This plate hangs a 27 kg robot arm with a 5 kg load from two rails. Datum: the first joint's axis and the top face; x runs rearward, sizes in mm.

- Rails, on top: M10 screws from below at x −33 and 127, y ±108; 8 mm dowels at (52, ±108). Other frames use M10 from above at x −58 and 102, y ±108.
- Reducer, below: spigot Ø100 × 8, twelve M5 on Ø122 from 15°. Its input end, 22 above its seat, must stand clear of the top face.
- Motor bracket: M5 at x 61.4 and 121.4, y ±54; 6 mm key holes at (42.4, ±54).
- Housing foot: 238 × 186, centred at x 42; M3 at x −38, 42, 122, y ±87, and x −71, 155, y ±40.
- Guard posts: M4 at (±30, ±52). Earth: M4 at (0, 68). Gauge pin, below: Ø5 at (0, 76).
- The arm sweeps past 31 below the top face.
- Tilt 550 N·m, torque 100 N·m.
- 600 a year, total mass limited.

The plate is mostly a carrier of accurate holes, so I mill it from 6061-T6. It weighs about 2.6 kg; steel would weigh nearly three times that. Paint covers the outside, with seats masked.

A 240 mm square holds the housing's foot and leaves 12 mm outside the rail screws. At 20 mm thick, it lets the reducer's input end stand 2 mm above the top face, and the blind M5 threads from below can be 11 mm deep.

The arm swings all round, so the tilt also acts askew to the 160 × 216 screw pattern. At worst it puts 550 × √(1 / 0.32² + 1 / 0.432²) = 2.1 kN on one rail screw, which is little for M10. Their heads matter more. On the plain underside, a washer and a 10 mm head would reach 32 mm down, into the arm's sweep. Counterbores Ø21 × 8 bring them up to 24 mm and leave 7 mm.

The Ø100 bore goes right through, with a lead-in at the reducer's side. The M10 threads for other frames sit beside the clearance holes.

The model, in FreeCAD:

```python
"""Base plate."""

import math
import FreeCAD as App
import Part
from FreeCAD import Vector

THREAD = {3: (0.5, 2.5, 3.4), 4: (0.7, 3.3, 4.5), 5: (0.8, 4.2, 5.5), 6: (1, 5, 6.6), 8: (1.25, 6.8, 9), 10: (1.5, 8.5, 11)}  # pitch, tap drill, clearance hole
LEAD_IN = 0.5  # chamfer on pilots and seats
ECCENTRIC_D, ECCENTRIC_GAP = 6, 7  # hole for the eccentric key that pushes a belt tight, and its distance from what slides
DOWEL_D = 5
DOWEL_HOLE = 7


def circle_of(pcd, count, start=0):
    """Places on a bolt circle."""
    turns = [math.radians(start + 360 * k / count) for k in range(count)]
    return [(pcd / 2 * math.cos(t), pcd / 2 * math.sin(t)) for t in turns]


def corners(dx, dy, x=0, y=0):
    """The four places of a dx by dy pattern about (x, y)."""
    return [(x + i * dx / 2, y + j * dy / 2) for i, j in ((-1, -1), (1, -1), (1, 1), (-1, 1))]


def paired(*places):
    """Each place and its mirror image across the x axis."""
    return [(x, side * y) for x, y in places for side in (-1, 1)]


def shifted(places, x, y=0):
    return [(u + x, v + y) for u, v in places]


def belt_drive(pitch, large, small, teeth):
    """The distance of a toothed belt stage's shafts, which follows from the belt's length."""
    r1, r2 = (n * pitch / math.tau for n in (large, small))
    span = teeth * pitch / 2
    for _ in range(20):
        lean = math.asin((r1 - r2) / span)
        span = (teeth * pitch - r1 * (math.pi + 2 * lean) - r2 * (math.pi - 2 * lean)) / (2 * math.cos(lean))
    return round(span, 2)


HTD5_PITCH = 5
J1_BELT_SPAN = belt_drive(HTD5_PITCH, 48, 30, 76)
REDUCER_SCREWS = 12
REDUCER_START = 15
J1_SPIGOT, J1_PCD, J1_M = 100, 122, 5
BASE_X, PLATE_L, PLATE_W, PLATE_T, PLATE_R = 42, 240, 240, 20, 10
MOUNT_HOLES = corners(160, 216, BASE_X + 5)  # M10 cap screws on ISO 7089 washers, into the machine frame
MOUNT_THREADS = corners(160, 216, BASE_X - 20)  # M10, for bolts from above
MOUNT_DOWELS, MOUNT_DOWEL_D, MOUNT_DOWEL_DEPTH = paired((BASE_X + 10, 108)), 8, 5
MOUNT_SPOT_D, MOUNT_SPOT_DEPTH = 21, 8  # the arm passes 7 under the heads
BASE_EARTH = (0, 68)
BLIND = {3: 7, 4: 10, 5: 11, 6: 13, 8: 19}  # depth of blind threads
BASE_HOME = (0, 76)
FOOT_SCREWS = paired(*[(BASE_X + 80 * k, 87) for k in (-1, 0, 1)], *[(BASE_X + 113 * k, 40) for k in (-1, 1)])
BRACKET_L = 84
BRACKET_SLOTS = corners(60, 108)
BRACKET_ECCENTRICS = paired((J1_BELT_SPAN - BRACKET_L / 2 - ECCENTRIC_GAP, 54))
GUARD_POSTS = corners(60, 104)
OVER = App.Rotation(Vector(1, 0, 0), 180)


def taper(height, degrees):
    return height * math.tan(math.radians(degrees))


def at(places, shape, z=0.0, turn=App.Rotation()):
    """Copies of a shape at places (x, y) at one height; turn=OVER for what comes from below."""
    return [shape.transformed(App.Placement(Vector(x, y, z), turn).toMatrix()) for x, y in places]


def drill_point(d):
    return taper(d / 2, 20)  # 140 degree drills


def bore(d, depth, top=0.0):
    """A cylinder that goes down from height top."""
    return Part.makeCylinder(d / 2, depth, Vector(0, 0, top - depth))


def stepped_hole(d, depth, drill, deep):
    """A blind hole below the origin, with a narrower drilled hole down to deep and its point."""
    tip = drill_point(drill)
    point = Part.makeCone(0, drill / 2, tip, Vector(0, 0, -deep - tip))
    return bore(d, depth).multiFuse([bore(drill, deep - depth, -depth), point])


def blind_thread(m):
    """A blind tapped hole below the origin, with its tap drill three pitches deeper."""
    pitch, drill, _ = THREAD[m]
    return stepped_hole(m, BLIND[m], drill, BLIND[m] + 3 * pitch)


def dowel_hole(d=DOWEL_D, depth=DOWEL_HOLE):
    """A reamed blind hole below the origin, with its pilot hole a little deeper."""
    return stepped_hole(d, depth, d - 0.2, depth + 1)


def seat(d, depth):
    """A bore below the origin, with a lead-in at its mouth."""
    lead_in = Part.makeCone(d / 2, d / 2 + LEAD_IN, LEAD_IN, Vector(0, 0, -LEAD_IN))
    return bore(d, depth - LEAD_IN, -LEAD_IN).fuse(lead_in)


def clear(m):
    return THREAD[m][2]


def reducer_screws(pcd):
    return circle_of(pcd, REDUCER_SCREWS, REDUCER_START)


plate = Part.makeBox(PLATE_L, PLATE_W, PLATE_T, Vector(BASE_X - PLATE_L / 2, -PLATE_W / 2, -PLATE_T))
plate = plate.makeFillet(PLATE_R, [e for e in plate.Edges if e.BoundBox.ZLength > PLATE_T / 2])

mount_hole = bore(clear(10), PLATE_T).fuse(bore(MOUNT_SPOT_D, MOUNT_SPOT_DEPTH))

holes = at([(0, 0)], seat(J1_SPIGOT, PLATE_T), -PLATE_T, OVER)
holes += at(MOUNT_HOLES, mount_hole, -PLATE_T, OVER)
holes += at(reducer_screws(J1_PCD), blind_thread(J1_M), -PLATE_T, OVER)
holes += at(MOUNT_THREADS, bore(10, PLATE_T))
holes += at(MOUNT_DOWELS, dowel_hole(MOUNT_DOWEL_D, MOUNT_DOWEL_DEPTH))
holes += at([BASE_HOME], dowel_hole(), -PLATE_T, OVER)
holes += at(BRACKET_ECCENTRICS, dowel_hole(ECCENTRIC_D))
holes += at(FOOT_SCREWS, blind_thread(3))
holes += at([*GUARD_POSTS, BASE_EARTH], blind_thread(4))
holes += at(shifted(BRACKET_SLOTS, J1_BELT_SPAN), blind_thread(5))

result = plate.cut(holes)
Part.show(result)
```
